This arm carries 1250 A, and 25 kA for 4 s in a fault, from a breaker pole's terminal to the sprung tulip that plugs onto the switchgear's fixed contact, in still indoor air at 12 kV. Measured from the terminal's flat face, which is 45 mm in diameter with a central M16 thread 28 mm deep, the tulip's 24 fingers grip on a 47 mm circle at 141 mm and must not slide off, while the fixed contact can come as near as 153 mm. An insulating sleeve with a 48 mm bore is stretched over the arm; plugging in pushes with 150 N along it, a 63 kA peak pushes it sideways with about 440 N (2e-7 x 63,000² x 0.153 / 0.275 m to the pole's other arm), and 9,000 arms are needed a year.

Current sets the section, and the single M16 screw sets the shape. I turn the arm from ETP copper bar as a thick tube with a floor: 49 mm outside, 32 mm inside and 147 mm long. The bore lets a 30 mm washer and the screw's head go down to the floor, which is 16 mm thick.

The tube's section is 1,080 mm², so it runs at 1.2 A/mm². At 25 kA that becomes 23 A/mm², which warms the copper by only about 11 K in 4 s. The floor meets the terminal over a 45 mm face less a 17 mm hole, about 1,360 mm², and the arm is silver-plated to keep its joints at low resistance.

Near the free end a groove 1 mm deep takes the fingers' crowns on its 47 mm floor. Its sloping sides hold the tulip when the breaker is pulled out. The end stops 6 mm short of the fixed contact at its deepest. At 49 mm the arm stretches the sleeve by 1 mm, so the sleeve grips.

CAD program (build123d, mm):

```python
"""Contact arm."""

from math import acos, sin, tan
from build123d import *

RIGHT, LEFT, REAR, FRONT, UP, DOWN = (1, 0, 0), (-1, 0, 0), (0, 1, 0), (0, -1, 0), (0, 0, 1), (0, 0, -1)
POLE_Y = 330
TERMINAL_D = 45
TERMINAL_FACE = 90
ARM_D, ARM_L, ARM_FLOOR = 49, 147, 16
ARM_Y = POLE_Y + TERMINAL_FACE
TULIP_Y = 556


def outline(*corners):
    """A face through corners (u, v), or (u, v, radius) where they are rounded."""
    runs = []
    for before, corner, after in zip(corners[-1:] + corners[:-1], corners, corners[1:] + corners[:1]):
        at = Vector(corner[:2])
        if len(corner) < 3:
            runs.append([at])
            continue
        a, b = (Vector(before[:2]) - at).normalized(), (Vector(after[:2]) - at).normalized()
        half, radius = acos(a.dot(b)) / 2, corner[2]
        runs.append([at + a * (radius / tan(half)), at + (a + b).normalized() * (radius / sin(half) - radius), at + b * (radius / tan(half))])
    return contour(*runs)


def contour(*runs):
    """A face through runs of one point, or of three on an arc, with straight lines between them."""
    edges = []
    for run, following in zip(runs, runs[1:] + runs[:1]):
        if len(run) == 3:
            edges.append(Edge.make_three_point_arc(*run))
        if (Vector(run[-1]) - Vector(following[0])).length > 1e-6:
            edges.append(Edge.make_line(run[-1], following[0]))
    face = Face(Wire(edges))
    return face if face.normal_at().Z > 0 else -face


def turn(axis, profile, mode=Mode.ADD, at=(0, 0, 0)):
    """Revolves a half section, given as a face or as corners (radius, length along the axis)."""
    across, normal, way = {"X": (UP, REAR, RIGHT), "Y": (DOWN, RIGHT, REAR), "Z": (FRONT, LEFT, UP)}[axis]
    face = profile if isinstance(profile, Face) else outline(*profile)
    revolve(Plane(at, across, normal) * face, Axis(at, way), mode=mode)


r, groove = ARM_D / 2, TULIP_Y + 5 - ARM_Y
with BuildPart() as part:
    turn("Y", [(8.5, 0), (TERMINAL_D / 2, 0), (r, 2), (r, groove - 3), (r - 1, groove - 1.5), (r - 1, groove + 1.5), (r, groove + 3), (r, ARM_L, 1), (16, ARM_L), (16, ARM_FLOOR), (8.5, ARM_FLOOR)])

result = part.part
```
